Design the piston rod of a small air cylinder with 45 mm of stroke. Take the outer tip as zero.

- A tool and its lock nut screw onto the tip, M14 × 1.5. A 14 mm spanner must hold the rod ahead of the cylinder's front face, which is at 28.5 mm with the rod in.
- The rod slides in a greased 16 mm aluminium bore. The seal groove begins at 30.5 mm with the rod in. At assembly the seal, 15.5 mm at its free lip, is passed over the rod from the tip.
- The piston's front face is at 89.5 mm. It has a 16 mm socket 4 mm deep, then an 11 mm reamed hole to 14 mm, then a 90° countersink to its rear face at 16 mm. The joint is permanent and airtight, and nothing may stand beyond that face.
- Loads: 1,885 N push at proof, 3.5 kN pull at the outward stop and 3.5 kN push at the inward one, 10.9 N sideways at the tip.
- 10,000 a year.

C45 bar is turned, ground, hard chromed and polished, because the seal and the aluminium bore both need a hard, smooth journal. It is ground to 15.93 mm, and chrome 0.02 mm thick brings it to 15.97 mm, within 16 f8. The 14 mm thread passes under the seal's free lip; a 30° ramp from 14.4 mm then lifts the lip onto the journal.

The spanner flats are 13.9 mm apart. They run out in a 4 mm radius and a ramp, so their ends don't cut the seal, and they finish at 30.3 mm, just short of its groove.

At the piston end a shoulder takes the push. The spigot is 11.04 mm in an 11 mm hole: a press fit that, with sealant, also keeps the air in. At 3.5 kN its solid length sees 37 MPa. Its end is drilled 8 mm, so only a thin rim has to be rolled into the countersink as a second hold. If the press fit slips and the rim takes the whole pull, the drilled section sees 77 MPa, still far below the 300 MPa and more at which C45 yields. The flare ends 0.3 mm below the piston's face.

The model, in CadQuery:

```python
"""Rod."""

import math
import cadquery as cq

ROD_NOMINAL = 16
BUMPER_PROUD = 1  # a soft bumper on the piston stands this far beyond the piston's rear face
RAMP = 30  # degrees: the ramps that lift the seal's lip, at the shoulder and at the flats
BORE_DEPTH = 78
LEAD = 0.3  # chamfer on mouths and on edges that enter them
PISTON_L = 16
PISTON_X = BORE_DEPTH - BUMPER_PROUD - PISTON_L  # fully in, the piston's bumper lies on the rear wall
SOCKET_DEPTH = 4  # the rod's shoulder bears here
SPIGOT_D, SPIGOT_PRESS = 11, 0.04  # ground and unplated, pressed with sealant into a reamed seat: the air seal between rod and piston
SINK_DEPTH = 2  # 90 degree countersink for the flare
ROD_OUT = 28.5  # tip to front face, retracted
ROD_D = ROD_NOMINAL - 0.07  # as ground; chrome 0.02 thick then makes it 16 f8
THREAD_D = 14
THREAD_L = 20.5
TIP_CHAMFER = 1
END_L = 23.5
NECK_D = 11.8  # thread relief
RAMP_D = 14.4  # the seal's ramp starts here
RAMP_L = (ROD_D - RAMP_D) / 2 / math.tan(math.radians(RAMP))
FLATS_AF, FLATS_L = 13.9, 5  # for a 14 mm spanner
FLATS_R = 4  # the flats run out in a radius and a ramp, which lift the seal's lip
FLARE_H = 1.7  # ends below the piston's face
HOLLOW_D, HOLLOW_POINT = 8, 140  # the spigot's end is drilled, so that only a thin rim is rolled out
RIM_T = 1.3  # the rim as flared
SPIGOT_X = ROD_OUT + PISTON_X + SOCKET_DEPTH
FLARE_X = ROD_OUT + PISTON_X + PISTON_L - SINK_DEPTH
HOLLOW_X = FLARE_X - 0.5  # the drill's full diameter ends here; the spigot is solid under the rest of the seat
HOLLOW_TIP = HOLLOW_X - HOLLOW_D / 2 / math.tan(math.radians(HOLLOW_POINT / 2))
FLARE_OD = SPIGOT_D + 2 * FLARE_H
FLARE_ID = FLARE_OD - 2 * RIM_T / math.cos(math.radians(45))


def blank_length():
    """The rod before flaring: the straight rim of its spigot holds the metal of the flare."""
    def beyond_hollow(d):  # what a 45 degree cone that opens to d holds outside the drilled hollow
        return math.pi / 24 * (d - HOLLOW_D) ** 2 * (d + 2 * HOLLOW_D)

    flare = beyond_hollow(FLARE_OD) - beyond_hollow(SPIGOT_D) - beyond_hollow(FLARE_ID)
    return round(FLARE_X + flare / (math.pi / 4 * (SPIGOT_D**2 - HOLLOW_D**2)), 1)


flared = True

spigot, hollow, thread, neck = (SPIGOT_D + SPIGOT_PRESS) / 2, HOLLOW_D / 2, THREAD_D / 2, NECK_D / 2
if flared:
    end = FLARE_X + FLARE_H
    rim = [(end - FLARE_ID / 2 + hollow, hollow), (end, FLARE_ID / 2), (end, FLARE_OD / 2), (FLARE_X + SPIGOT_PRESS / 2, spigot)]
else:
    end = blank_length()
    rim = [(end, hollow), (end, spigot - LEAD), (end - LEAD, spigot)]
rod = (
    cq.Workplane("XY")
    .polyline([(0, 0), (HOLLOW_TIP, 0), (HOLLOW_X, hollow), *rim, (SPIGOT_X, spigot), (SPIGOT_X, ROD_D / 2 - LEAD), (SPIGOT_X - LEAD, ROD_D / 2),
               (END_L + RAMP_L, ROD_D / 2), (END_L, RAMP_D / 2), (END_L, neck), (THREAD_L, neck), (THREAD_L, thread),
               (TIP_CHAMFER, thread), (0, thread - TIP_CHAMFER)])
    .close()
    .revolve(360, (0, 0, 0), (1, 0, 0))
)

# spanner flats with their run-out
ramp = math.radians(RAMP)
tangent = FLATS_R * math.tan(ramp / 2)  # from the corner of flat and ramp to the ends of the radius
flats = (
    cq.Workplane("XZ", origin=(END_L, 0, FLATS_AF / 2))
    .moveTo(0, 0)
    .lineTo(FLATS_L - tangent, 0)
    .tangentArcPoint((FLATS_L + tangent * math.cos(ramp), tangent * math.sin(ramp)), relative=False)
    .lineTo(FLATS_L + FLATS_R / math.tan(ramp), FLATS_R)
    .lineTo(0, FLATS_R)
    .close()
    .extrude(ROD_D / 2, both=True)
)
rod = rod.cut(flats).cut(flats.mirror("XY"))

result = rod
```
